Design a push key for an instrument panel. The instrument has three alike, so 4,500 are needed a year. Heights are from the panel's outer face, on the key's axis.

- The finger pushes on a bought switch, whose round stem is 3.5 mm across and ends 0.6 mm below the face.
- The switch takes 2.6 N over 0.25 mm and returns the key.
- The panel is 2.5 mm thick, with a 9.1 mm hole.
- The key must be felt above the face and must not fall or be pulled out through the hole.
- It is put on the stem before the panel is fitted over it.
- Behind the panel, the next key is 20 mm away, the display's frame begins 9 mm from the axis, and the switch's body lies 10 mm down.

The switch already guides and returns its stem, so the key only has to sit on it. A blind bore of 3.7 mm, 3.6 mm deep, slips over the stem with 0.1 mm all round, and its end rests on the stem's tip. No clip or glue is needed.

What keeps the key in is a flange behind the panel, 11 mm across and 1 mm thick, against a hole of 9.1 mm. Its top lies 3.2 mm below the face, 0.7 mm clear of the panel's back, so it does not hold the switch down at rest.

The cap is 8.4 mm across, which leaves 0.35 mm round it, and stands 1.8 mm proud with a 0.4 mm rounded edge. After 0.25 mm of travel it is still well above the face.

I mould it in black ABS. The bore opens downward and the cap tapers slightly upward, so a plain two-part mould with a core pin makes it.

CAD program (build123d, mm):

```python
"""Key."""

from build123d import *

KEY_D = 8.4
PCB, LCD_Z, SPACER = 1.6, -9, 3
CONTROL_Z = LCD_Z - PCB - SPACER


def turned(*profile):
    """A solid of revolution about z from points (r, z) or (r, z, corner radius)."""
    with BuildPart() as part:
        with BuildSketch(Plane.XZ) as section:
            Polygon(*[p[:2] for p in profile], align=None)
            for r, z, corner in (p for p in profile if len(p) > 2):
                fillet(section.vertices().sort_by_distance((r, z))[0], corner)
        revolve(axis=Axis.Z)
    return part.part


r, stem = KEY_D / 2, CONTROL_Z + 13

result = turned((0, stem), (1.85, stem), (1.85, -4.2), (5.5, -4.2), (5.5, -3.2), (r + 0.05, -3.2), (r, 1.6, 0.4), (0, 1.8))  # slips on the stem; its flange keeps it in
```
